On a gantry loader, M12 inductive sensors tell the controller that an axis has reached the end of its working stroke, and each needs a target to read. The target stands on a painted steel weldment; the sensor's face passes 42 mm above that surface and should clear the target by 2 mm. The weldment is straightened only to 2 mm either way, and the rails are levelled over it, so the 42 mm can be anything from 40 to 44 mm. One sensor, which screws in and out of its holder, reads the targets at both ends of a stroke. The fastest axis moves at 2.5 m/s. In the tightest place, on the arm, the free strip between a rail seat and the tube's edge is 35 mm wide. With ten on each machine, 120 are needed a year, in air that carries coolant mist.

An inductive sensor reads mild steel best, and the target sits on a steel weldment, so a block of S235 welded in place needs no screws and cannot shift.

It stands 40 mm high, which leaves the 2 mm gap under the sensor only where the weldment is true. Elsewhere 40 mm alone would leave a gap of anything from 0 to 4 mm, and the tops of an axis's two targets can differ by up to 4 mm, which no single setting of the sensor makes good. Once the rails are on, the higher target is therefore ground down level with the lower one, measured from the rails, which are covered against the grit, and its top is repainted; the sensor is then screwed to 2 mm above both before the axis is driven. The model below shows the target as it is welded on, since what is ground off, 4 mm at most, differs from axis to axis. Along the motion it is 30 mm long: at 2.5 m/s it stays under the sensor for 30 / 2,500 = 12 ms, time enough for an input to be read. Across the motion it is 12 mm wide, the diameter of the sensor, and this leaves room for a weld on both sides within the 35 mm strip.

The piece is sawn from flat bar and has no holes. It is painted together with the weldment that carries it.

The part in CadQuery (millimetres):

```python
"""Home flag."""

import cadquery as cq

FLAG = (12, 30, 40)  # as welded on; once the rails are on, the higher of an axis's two is ground level with the lower


result = cq.Workplane("XY").box(*FLAG, centered=(True, True, False))
```
